The part closes the front of a linear actuator's body and carries its sliding rod. Datum: the joint to the body, z forward; y up from the machine's face; rod axis at x 0, y 31.

- Body end: 54 wide, 26 high, with a channel 35 wide, open upward from y 5; M4 threads at x ±22, y 5.5 and 20; 3 mm dowels at x ±22, y 13.
- Body cover behind the joint: 39 wide outside and up to y 56, 34 wide inside, fixed by M3 side screws: seen from the front, right at z −8, y 32, left at z −12, y 35.
- Customer's bracket at z 16: 34 mm pilot bore, four M5 screws on a 30 mm square about the axis.
- Rod 22 mm; bush 25 × 15 long; wiper 28 × 4.
- Rubber stop tube, 31 outside, 11 long, ending at z −26.
- Loads: 294 N sideways from the rod; 507 N thrust when hung from the bracket.
- Swarf and dust. Yearly need: 1,200.

Pilot, wiper seat and bush seat must share one axis, so the cap is milled from 6061 and all three are cut from the front in one set-up.

The 3 mm pilot gives the wiper most of its 4 mm depth. That leaves exactly 15 mm of the 16 mm plate for the bush. The pilot's wall round the wiper is 3 mm. Behind the bush the bore opens to 23 mm, so the boss stays clear of the rod.

A boss 33.8 mm wide reaches 20 mm into the body. It takes the cover's screws and holds the stop: the rubber is squeezed through a 30 mm mouth and swells into a 31 mm groove.

The M4 heads are sunk 5.5 mm, clear of the bracket. When the unit hangs by its face, the thrust line lies above these screws and puts 507 × 29.7 / (2 × 19.6) = 384 N on each of the upper two, as the joint tips about its lower bearing edge at y 1.3. One dowel hole is 3 mm and the other 3.1 mm, which takes up pitch error.

CAD program (build123d, mm):

```python
"""Front cap.

z = 0 is the face that the bracket bears on, and z runs rearward: the brief's z is 16 minus this one.
The near side is -x, on the right seen from the front.
"""

from build123d import *

PITCH = {2.5: 0.45, 3: 0.5, 4: 0.7, 5: 0.8}
CLEAR = {2.5: 2.9, 3: 3.4, 4: 4.5}
COUNTERBORE = {3: 6.2, 4: 7.5}
LEAD_IN, EDGE = 0.5, 0.3  # chamfers: where pieces enter, and on small edges
CORNER = 1  # chamfer along the body's edges
FOOT = 0.5  # the cap stops this far above the body's underside, so only the body bears on the machine
DOWEL_D = 3
DOWEL_HOLE = 5.5  # reamed depth on each side of a joint
EASED_D = 3.1  # the second hole of a piece that goes onto two dowels takes up their pitch error
BODY_H = 56
AXIS_H = 31
CAP_T, SEAM = 16, 0.8  # the seam is a chamfer on the cap's rear edges
BASE_W = 54
BASE_H = 26
END_SCREWS = [(s * 22, y) for y in (5.5, 20) for s in (-1, 1)]
END_DOWELS = [(s * 22, 13) for s in (-1, 1)]
END_GRIP = 10.5
SKIRT_W = 38
COVER_T = 2
NEAR_SCREW, FAR_SCREW = (8, 32), (12, 35)  # inset and height; they differ so that the cover fits one way only
CAP_W, CAP_FILLET = 41, 2.5
PILOT_D, PILOT_H = 34, 3
FACE_SQUARE, FACE_THREAD = 30, 8
FACE_HOLES = [(s * FACE_SQUARE / 2, AXIS_H + t * FACE_SQUARE / 2) for t in (-1, 1) for s in (-1, 1)]
BOSS_D, BOSS_W, BOSS_L = 36, SKIRT_W - 2 * COVER_T - 0.2, 20  # reaches into the body; the cover's skirts spring to it
WIPER_D, WIPER_L = 28, 4
BUSH_D, BUSH_L = 25, 15  # H7; the bush is sold oversize and takes this size from its seat
ROD_WAY_D = 23
BUMPER_D = 31
BUMPER_SEAT = 5
BUMPER_MOUTH_D, BUMPER_GROOVE_W = 30, 3  # the bumper is squeezed through the mouth and swells into the groove behind it
DOWN = (Align.CENTER, Align.CENTER, Align.MAX)
AXIS_AT = [(0, AXIS_H)]


def facing(point, way):
    """A place whose z points along way."""
    return Location(Plane(point, z_dir=way))


def rear(points, z):
    return [Pos(x, y, z) for x, y in points]


def front(points, z):
    return [Pos(x, y, z) * Rot(0, 180, 0) for x, y in points]


def bore(places, d, depth, lead=0.0):
    """Flat-bottomed holes, each down the z of its place, with a 45 degree lead-in."""
    with Locations(*places):
        Cylinder(d / 2, depth, align=DOWN, mode=Mode.SUBTRACT)
        if lead:
            Cone(d / 2, d / 2 + lead, lead, align=DOWN, mode=Mode.SUBTRACT)


def tapped(places, d, depth):
    """Blind threads, drilled three pitches deeper."""
    bore(places, d, depth)
    bore(places, d - PITCH[d], depth + 3 * PITCH[d])


def counterbored(places, d, sink, through):
    bore(places, COUNTERBORE[d], sink)
    bore(places, CLEAR[d], through)


def dowelled(places, d=DOWEL_D, depth=DOWEL_HOLE):
    """Reamed holes, drilled 1 deeper."""
    bore(places, d, depth, EDGE)
    bore(places, d - 0.2, depth + 1)


def dowel_pair(places):
    """The first hole locates, and the second only clocks."""
    dowelled(places[:1])
    dowelled(places[1:], EASED_D)


def mirrored(half):
    """The closed outline of a section that is symmetric about x = 0, from its half at +x."""
    return [*half, *[(-x, y) for x, y in reversed(half)]]


def end_edges(part, end):
    """The outer edges of the face at the front (0) or rear (-1) end."""
    return part.faces().filter_by(Plane.XY).sort_by(Axis.Z)[end].outer_wire().edges()


def cap_outline():
    w, top = BASE_W / 2, CAP_W / 2
    with BuildSketch() as outline:
        Polygon(*mirrored([(w, FOOT), (w, BASE_H), (top, BASE_H), (top, BODY_H)]), align=None)
        fillet([v for v in outline.vertices() if abs(v.Y - BASE_H) < 1e-6 and abs(v.X) < w], CAP_FILLET)
        chamfer([v for v in outline.vertices() if abs(v.X) == w or v.Y == BODY_H], CORNER)
    return outline.sketch


def boss_outline():
    with BuildSketch() as outline:
        with Locations(*AXIS_AT):
            Circle(BOSS_D / 2)
            Rectangle(BOSS_W, BOSS_D + 2, mode=Mode.INTERSECT)
    return outline.sketch


def cover_screw_places(width, z, inward):
    """The near and the far screw at the end of the top cover that lies at z."""
    return [facing((s * width / 2, y, z + inward * inset), (s, 0, 0)) for s, (inset, y) in ((-1, NEAR_SCREW), (1, FAR_SCREW))]


FRONT_BOSS_HOLES = cover_screw_places(BOSS_W, CAP_T, 1)


def bumper_seat(place):
    bore([place], BUMPER_MOUTH_D, BUMPER_SEAT, LEAD_IN)
    bore([place * Pos(0, 0, BUMPER_GROOVE_W - BUMPER_SEAT)], BUMPER_D, BUMPER_GROOVE_W)


with BuildPart() as cap:
    extrude(cap_outline(), amount=CAP_T, dir=(0, 0, 1))
    chamfer(end_edges(cap, 0), LEAD_IN)
    chamfer(end_edges(cap, -1), SEAM)
    extrude(Pos(0, 0, CAP_T) * boss_outline(), amount=BOSS_L)
    with Locations(*AXIS_AT):
        Cylinder(PILOT_D / 2, PILOT_H, align=DOWN)
    chamfer(end_edges(cap, 0) + end_edges(cap, -1), LEAD_IN)
    bore(front(AXIS_AT, -PILOT_H), WIPER_D, WIPER_L, LEAD_IN)
    bore(front(AXIS_AT, WIPER_L - PILOT_H), BUSH_D, BUSH_L, EDGE)
    bumper_seat(*rear(AXIS_AT, CAP_T + BOSS_L))
    bore(rear(AXIS_AT, CAP_T + BOSS_L), ROD_WAY_D, CAP_T + BOSS_L)
    tapped(front(FACE_HOLES, 0), 5, FACE_THREAD)
    counterbored(front(END_SCREWS, 0), 4, CAP_T - END_GRIP, CAP_T)
    dowel_pair(rear(END_DOWELS, CAP_T))
    bore(FRONT_BOSS_HOLES, 3, BOSS_W / 2)  # M3

result = cap.part
```
